Design the end stop for a steered wheel. The wheel's fork turns ±135° about a vertical axis and must be caught between 3° and 7° beyond that, in both directions, if the control fails.

Take the steering axis and the top face of the fork's plate as datum. The fork's plate is 15 mm thick. The stop sits in it, centred 38 mm from the axis. A fixed plate lies 43 mm higher and is 14 mm thick. It has a round opening of 106 mm about the axis, and in it a tongue 24 mm wide that points at the axis from the side opposite the stop's middle position and ends 24 mm short of it. Between the plates the stop passes through a bearing ring of 110 mm bore, and a 9 mm cable rises on the axis.

The steering drive can push with 160 N m. Splash and dust are normal. Yearly need: 400.

A plain round pin works in both directions. At 25 mm diameter it touches the tongue when its centre is 12 + 12.5 = 24.5 mm off the tongue's middle. On a 38 mm radius that is 140°, or 5° past the range. It clears the upper plate's opening by 2.5 mm and the bearing ring by 4.5 mm.

At contact the lever about the axis is only 29 mm, so 160 N m becomes 5.5 kN. The force acts 49 mm above the fork's plate and bends the pin with 5.5 kN × 49 mm / 1,534 mm³ = 176 MPa. S355 gives a factor of about two, where S235 would leave less than 1.4.

The length is 70 mm: 15 in the fork's plate, 43 across the gap and 12 beside the tongue. It is sawn from round bar, welded into the fork and coated with it. Nothing needs turning.

The model, in CadQuery:

```python
"""Stop pin."""

import cadquery as cq

PIN_D = 25
PIN_L = 70


def make_stop_pin():
    """Bears the steering drive's peak torque.
    Its foot, on z = 0, is flush with the underside of the fork's plate, 15 below the datum face; z is the pin's own axis, 38 from the steering axis."""
    return cq.Workplane("XY").circle(PIN_D / 2).extrude(PIN_L)


result = make_stop_pin()
```
